- One of four uprights between two level plates in a robot's upper body; a goods bay and a display hang on them.
- Datum: top face of the lower plate. The upper plate's underside is at 763 mm. Both plates are 4 mm thick, with a 5.5 mm hole on the post's axis for an M5 × 16 screw.
- Bay sheets bear on the inner face at 180, 455 and 730 mm, with M5 screws on the face's middle line. On the front pair, a display bracket bears on the outer face at 435 and 535 mm.
- Those heights have to be adjustable at assembly.
- A push of 80 N on the upper plate is shared by the four.
- Indoors; 800 a year.

Sheets fasten to two faces at heights that must be adjustable, so a slotted profile beats a tube with drilled holes. I saw it from stock 20 × 20 mm aluminium to 763 mm. The grooves are 6.2 mm wide at the face and take M5 slot nuts anywhere along the length.

The profile's 4.2 mm core hole is already the right size for an M5 thread. It is tapped 15 mm deep at both ends. The end screws reach 12 mm in, so the post needs no feet or corner pieces.

For stiffness I take the worst case, a post held only at its foot with a quarter of the 80 N at its top. That is 20 N × 763 mm = 15 N m. The section's modulus of about 740 mm³ gives 21 MPa, and the top moves about 6 mm. The upper plate and the bay's sheets reduce that.

CAD program (CadQuery, mm):

```python
"""Post."""

import cadquery as cq

DECK_Z = 390
TOP_Z = 1153
POST = 20
POST_CORE = 4.2
POST_THREAD = 15
GROOVE_OPEN, GROOVE_LIP, GROOVE_W, GROOVE_DEEP = 6.2, 1.8, 11, 6.1

POST_L = TOP_Z - DECK_Z


def make_profile():
    """20 x 20 profile with four grooves for slot 6 nuts."""
    face, lip, floor = POST / 2, POST / 2 - GROOVE_LIP, POST / 2 - GROOVE_DEEP
    half = [
        (face + 1, GROOVE_OPEN / 2),
        (lip, GROOVE_OPEN / 2),
        (lip, GROOVE_W / 2),
        (GROOVE_W / 2 + 1.1, GROOVE_W / 2),
        (floor, floor - 1.1),
    ]
    groove = (
        cq.Workplane("XY")
        .polyline(half + [(x, -y) for x, y in reversed(half)])
        .close()
        .extrude(POST_L)
    )
    profile = cq.Workplane("XY").rect(POST, POST).extrude(POST_L).edges("|Z").fillet(1)
    for angle in (0, 90, 180, 270):
        profile = profile.cut(groove.rotate((0, 0, 0), (0, 0, 1), angle))
    return profile.faces(">Z").workplane(origin=(0, 0, POST_L)).hole(POST_CORE)


def make_post():
    return (
        make_profile()
        .faces(">Z")
        .workplane(origin=(0, 0, POST_L))
        .hole(5, POST_THREAD)
        .faces("<Z")
        .workplane(origin=(0, 0, 0))
        .hole(5, POST_THREAD)
    )


result = make_post()
```
